Long back wall of the heel box of a pedalboard, the side nearest the organ bench. The box holds the rail on which 25 sprung keys are hinged.

Datum: middle of the wall's lower edge, on its outer face.

- Box ends: 12 mm panels with outer faces 408 mm to either side. Their edges come to 4 mm from the datum face.
- Key rail: 22 mm thick, flush with the lower edge, its long edge 6 mm from the datum face.
- Lid: rests at a height of 98 mm.
- Two M5 screws for the lid fixings pass through, 288 mm to either side and 78 mm up.
- Load: the key springs pull up on the rail with about 260 N at each of 25 places, or 330 N where a key is held down, 13 to 25 mm inside the wall. Their pivots press down again 45 mm further in.
- Indoor use, visible outer face, 400 wanted a year.

The springs try to twist the rail's back edge upward, so the joint with the rail matters most. The wall is 12 mm veneered plywood, 816 x 98 mm. Along its foot runs a rebate 22 mm high and 6 mm deep. The rail is glued into it and its top bears against the step above, so the upward pull meets wood as well as glue. The layers of the plywood resist splitting along that step.

At each end a rebate 12 mm wide and 8 mm deep takes the box end. It leaves a 4 mm lip that hides the end's edge from behind and gives glue two faces at the corner.

All the rebates lie on the inner face, so a router cuts them in one set-up, with no special tool. The two 5.5 mm holes are clearance for M5, 20 mm below the top edge.

The model, in OpenSCAD:

```openscad
// Heel wall, lying on its outer face: y runs up the wall and z into the box.

$fn = 96;

HEEL_W = 824;
WALL_H = 98;
PANEL = 12;
OVERHANG = 4;
LIP = 4;      // corner rebates
HOUSING = 6;  // floor rebate
HEEL_RAIL = 22;
HEEL_X = HEEL_W / 2 - OVERHANG;
HEEL_WALL_SCREWS = [-288, 288];
ANGLE_DOWN = 20;
eps = 0.01;

module corner_rebates() {
    for (m = [0, 1])
        mirror([m, 0, 0])
            translate([HEEL_X - PANEL, -eps, LIP])
                cube([PANEL + eps, WALL_H + 2 * eps, PANEL - LIP + eps]);
}

module floor_rebate() {
    translate([-HEEL_X - eps, -eps, PANEL - HOUSING])
        cube([2 * (HEEL_X + eps), HEEL_RAIL + eps, HOUSING + eps]);
}

module wall() {
    difference() {
        translate([-HEEL_X, 0, 0])
            cube([2 * HEEL_X, WALL_H, PANEL]);
        corner_rebates();
        floor_rebate();
        for (x = HEEL_WALL_SCREWS)
            translate([x, WALL_H - ANGLE_DOWN, -eps])
                cylinder(d = 5.5, h = PANEL + 2 * eps);
    }
}

wall();
```
